- Closes the view into a vehicle's body behind the rider's calves, between seat and foot plate. Heels knock against it.
- Heights are from the floor, widths from the vehicle's centre.
- It rests on the front edges of two upright frames, 150 to 160 mm out on each side, with M4 threads 155 out at heights 440, 540 and 640.
- Below 412 the frames' edges sweep forward to the foot plate, and the panel has to pass between them.
- Foot plate: top at 317. Seat pan: top at 690, its front edge 2 mm behind the panel.
- To be covered: 170 mm to each side at heights 420 to 480, and 240 at 550 to 600. The side shells take over beyond.
- Dark, to match the foot plate.

The frames' edges lie in one plane, so the panel can stay flat: 2 mm 5052 sheet, laser-cut and painted dark. Metal takes the heels' knocks, and a cut outline costs no tool.

The outline follows the neighbours. Up to 412 mm the panel is 299 mm wide, which leaves 0.5 mm to each frame where the edges sweep forward. There it steps out over the frames to 176 mm from the centre, then widens to 250 between about 540 and 615, so that it reaches in behind the shells.

The lower edge stands at 317, on the foot plate's top. The upper edge ends at 689, 1 mm under the pan's top, and hides the pan's front. Six 4.5 mm holes take M4 screws from the front; the side shells come off before the panel.

CAD program (FreeCAD, mm):

```python
"""Calf panel. x is across from the vehicle's centre, y is the height from the floor, and z points to the rear from the panel's front face."""

import math
import FreeCAD as App
import Part
from FreeCAD import Vector

CLEAR = {3: 3.4, 4: 4.5, 5: 5.5, 6: 6.6, 8: 9, 10: 11, 12: 13.5}  # clearance holes, ISO 273
PLATE_T = 10
FRAME_X = 150
FRAME_MID = FRAME_X + PLATE_T / 2
PAN_Z = 685
PAN_T = 5
CALF_T = 2
CALF_SCREWS_Z = (440, 540, 640)
KNEE_R = 100  # the frames sweep from calf panel to foot plate in this radius, for 5 kN on each front wheel
FOOT_Z = 312
FOOT_T = 5


def outline(corners):
    """A face from corners (u, v, radius)."""
    spots = [Vector(u, v, 0) for u, v, radius in corners]
    arcs = []
    for k, p in enumerate(spots):
        back = (spots[k - 1] - p).normalize()
        on = (spots[(k + 1) % len(spots)] - p).normalize()
        radius, half = corners[k][2], back.getAngle(on) / 2
        start = p + back * (radius / math.tan(half))
        middle = p + (back + on).normalize() * (radius / math.sin(half) - radius)
        end = p + on * (radius / math.tan(half))
        arcs.append((start, middle, end))
    edges = []
    for a, b in zip(arcs, arcs[1:] + arcs[:1]):
        edges.append(Part.Arc(*a).toShape())
        edges.append(Part.LineSegment(a[2], b[0]).toShape())
    return Part.Face(Part.Wire(edges))


def make_calf_panel():
    half = [(FRAME_X - 0.5, FOOT_Z + FOOT_T, 3), (FRAME_X - 0.5, FOOT_Z + KNEE_R, 2), (176, FOOT_Z + KNEE_R, 3), (184, 490, 20), (250, 530, 20), (250, 620, 40), (232, PAN_Z + PAN_T - 1, 6)]
    panel = outline(half + [(-x, z, r) for x, z, r in half[::-1]]).extrude(Vector(0, 0, CALF_T))
    holes = [Part.makeCylinder(CLEAR[4] / 2, CALF_T + 2, Vector(side * FRAME_MID, z, -1)) for side in (1, -1) for z in CALF_SCREWS_Z]
    return panel.cut(holes)


result = make_calf_panel()
Part.show(result)
```
